A cutting torch with a 30 mm brass barrel has to be held on a robot's tool mount, and must slide and turn for setting. The mount ends in a plate 10 mm thick. Its outer face and an M10 pivot thread in it are the datum. An M6 thread for locking lies 18 mm from the pivot, toward the torch, and the plate ends 28 mm from the pivot on that side. The barrel runs square to that direction, parallel to the plate, 53 mm from the pivot and 15 mm behind the outer face. From 23 mm behind the pivot the torch thickens to 36 mm. A snagged hose may tug along the barrel with 100 N. Heat, spatter and quick moves are normal; weight counts. Each is made and fitted singly, at the site.

To grip the barrel without marking it, I use a bored block with a slit, milled from 6061-T6 to save weight at the end of the arm. It is 42 mm long, centred on the pivot, and so stops 2 mm short of the torch's thicker part.

One side is cut down to a 10 mm ear that lies on the plate's outer face, with an 11 mm hole for the pivot screw and a 6.6 mm hole for the lock. The step clears the plate's end by 2 mm. With the lock screw out, the torch can be swung a little on the pivot.

The block's outer faces stay at least 8 mm from the bore. A 2 mm slit opens it on the side away from the plate, and two M6 screws close it, with 14 mm of thread in the aluminium. Even at 2 kN each they hold 2 × 2,000 × 2 × 0.15 = 1.2 kN along the barrel, against a tug of 100 N.

CAD program (CadQuery, mm):

```python
"""Torch clamp.

The plate's outer face lies at z = 35 and looks toward +z; the pivot's axis is at x = 205, y = -1.
The barrel runs along x, on the -y side of the pivot, and its thicker part lies toward -x.
"""

import math
import cadquery as cq

LEAD_IN = 0.5
PITCH = {3: 0.5, 4: 0.7, 5: 0.8, 6: 1, 8: 1.25, 10: 1.5, 12: 1.75}
CLEAR = {3: 3.4, 4: 4.5, 5: 5.5, 6: 6.6, 8: 9, 10: 11}


def tapped(d, depth):
    """The room of a tapped hole that goes down from the origin, with the drilled hole under it."""
    r = round(d - PITCH[d] + 0.01, 1) / 2
    deep = depth + 2 * PITCH[d]
    return (
        cq.Workplane("XZ")
        .polyline([(0, 0), (d / 2, 0), (d / 2, -depth), (r, -depth), (r, -deep), (0, -deep - drill_point(2 * r))])
        .close()
        .revolve(360, (0, 0), (0, 1))
    )


def drill_point(d):
    return d / 2 / math.tan(math.radians(70))


LINK_Z = 25
LINK_T = 10
TORCH_AT = (-54, 20)
TORCH_D = 30
PIVOT = (205, -1)
LOCK = (205, -19)

CLAMP_TOP, CLAMP_SCREWS, SLIT = LINK_Z + 2 * LINK_T, [(194, -78), (216, -78)], 2
CLAMP_BOX = ((184, -87, -3), (226, 14, CLAMP_TOP))

low, high = CLAMP_BOX
length, width, height = (b - a for a, b in zip(low, high))
clamp = cq.Workplane("XY", origin=low).box(length, width, height, centered=False)

# link step
clamp = clamp.cut(
    cq.Workplane("XY", origin=(150, -31, LINK_Z + LINK_T - 48)).box(110, 81, 48, centered=False)
)

# torch seat
clamp = clamp.cut(
    cq.Workplane("YZ", origin=(low[0], *TORCH_AT)).circle(TORCH_D / 2).extrude(length)
)
clamp = clamp.faces(">X").edges("%CIRCLE").chamfer(LEAD_IN)

# pivot hole, lock hole and clamp holes
top = cq.Workplane("XY", origin=(0, 0, CLAMP_TOP))
clamp = clamp.cut(top.pushPoints([PIVOT]).circle(CLEAR[10] / 2).extrude(-LINK_T - 1))
clamp = clamp.cut(top.pushPoints([LOCK]).circle(CLEAR[6] / 2).extrude(-LINK_T - 1))
clamp = clamp.cut(top.pushPoints(CLAMP_SCREWS).circle(CLEAR[6] / 2).extrude(TORCH_AT[1] - CLAMP_TOP))

# clamp threads
for x, y in CLAMP_SCREWS:
    clamp = clamp.cut(tapped(6, 17).translate((x, y, TORCH_AT[1])))

# slit
clamp = clamp.cut(
    cq.Workplane("XY", origin=(PIVOT[0], TORCH_AT[0] - 40, TORCH_AT[1])).box(
        60, 40, SLIT, centered=(True, False, True)
    )
)

result = clamp
```
